An open toothed belt drives a robot's slide, and each of its ends has to be gripped without slip. Design the plate that presses the belt's end onto a flat seat.

- The belt is HTD 8M: 8 mm pitch, 30 mm wide. Its smooth back lies on the seat, its teeth face the plate.
- The seat is 50 mm wide. From its middle, four M5 threads lie 16 mm either way along the belt and 20 mm either way across it.
- A shoulder crosses the seat 29 mm from the middle.
- The belt's pull rises to 2.3 kN and falls again with every start and stop.
- The belt must be releasable for re-tensioning or exchange.
- Four grips per robot: 600 plates a year.

Friction alone is a poor hold on a belt that pulls 2.3 kN, so the plate grips the teeth. The shoulder allows 58 mm of length about the middle. Seven pitches make 56 mm, and an eighth would not fit. Each tooth then carries 2,300 / 7 = 329 N.

The plate is 50 mm wide, like the seat, and 10 mm thick. Its seven round-bottomed grooves are 6 mm wide and 3.4 mm deep, which leaves 6.6 mm of metal behind them. They run across the full width, so a ball mill enters and leaves freely and cuts their shape directly.

Four 5.5 mm holes sit over the seat's threads. Their edges stay 2.2 mm clear of the belt, so no cord is cut. With the screws out, the belt lifts off.

6061-T6 flat bar mills quickly and is strong enough at these loads. At 600 a year a mould or die for the teeth isn't needed.

The model, in FreeCAD:

```python
"""Wide clamp, drawn upside down: its toothed face is z = 0 and looks up. x runs along the belt, from the middle of the seat."""

import FreeCAD as App
import Part
from FreeCAD import Vector

PITCH = 8
GAP_D, GAP_DEPTH = 6, 3.4
DRIVE_BELT_W = 30
CLAMP_TEETH = 7
CLAMP_T = 10
METRIC = {5: {"clear": 5.5}}


def both(size):
    return -size / 2, size / 2


def corners(along, across, z=0):
    return [Vector(x, y, z) for x in both(along) for y in both(across)]


def block(x, y, z):
    """A box between the given pairs of coordinates."""
    return Part.makeBox(abs(x[1] - x[0]), abs(y[1] - y[0]), abs(z[1] - z[0]),
                        Vector(min(x), min(y), min(z)))


def gap(x):
    """A round-bottomed gap between two teeth, open at the top."""
    r = GAP_D / 2
    y = -belt_width
    low_left = Vector(x - r, y, r - GAP_DEPTH)
    low_right = Vector(x + r, y, r - GAP_DEPTH)
    top_left = Vector(x - r, y, GAP_DEPTH)
    top_right = Vector(x + r, y, GAP_DEPTH)
    profile = Part.Wire([
        Part.LineSegment(top_left, low_left).toShape(),
        Part.Arc(low_left, Vector(x, y, -GAP_DEPTH), low_right).toShape(),
        Part.LineSegment(low_right, top_right).toShape(),
        Part.LineSegment(top_right, top_left).toShape(),
    ])
    return Part.Face(profile).extrude(Vector(0, 2 * belt_width, 0))


belt_width = DRIVE_BELT_W

plate = block(both(CLAMP_TEETH * PITCH), both(belt_width + 20), (-CLAMP_T, 0))
for i in range(CLAMP_TEETH):
    plate = plate.cut(gap((i - (CLAMP_TEETH - 1) / 2) * PITCH))
for p in corners(4 * PITCH, belt_width + 10, -CLAMP_T - 1):
    plate = plate.cut(Part.makeCylinder(METRIC[5]["clear"] / 2, CLAMP_T + 2, p))

result = plate.removeSplitter()
Part.show(result)
```
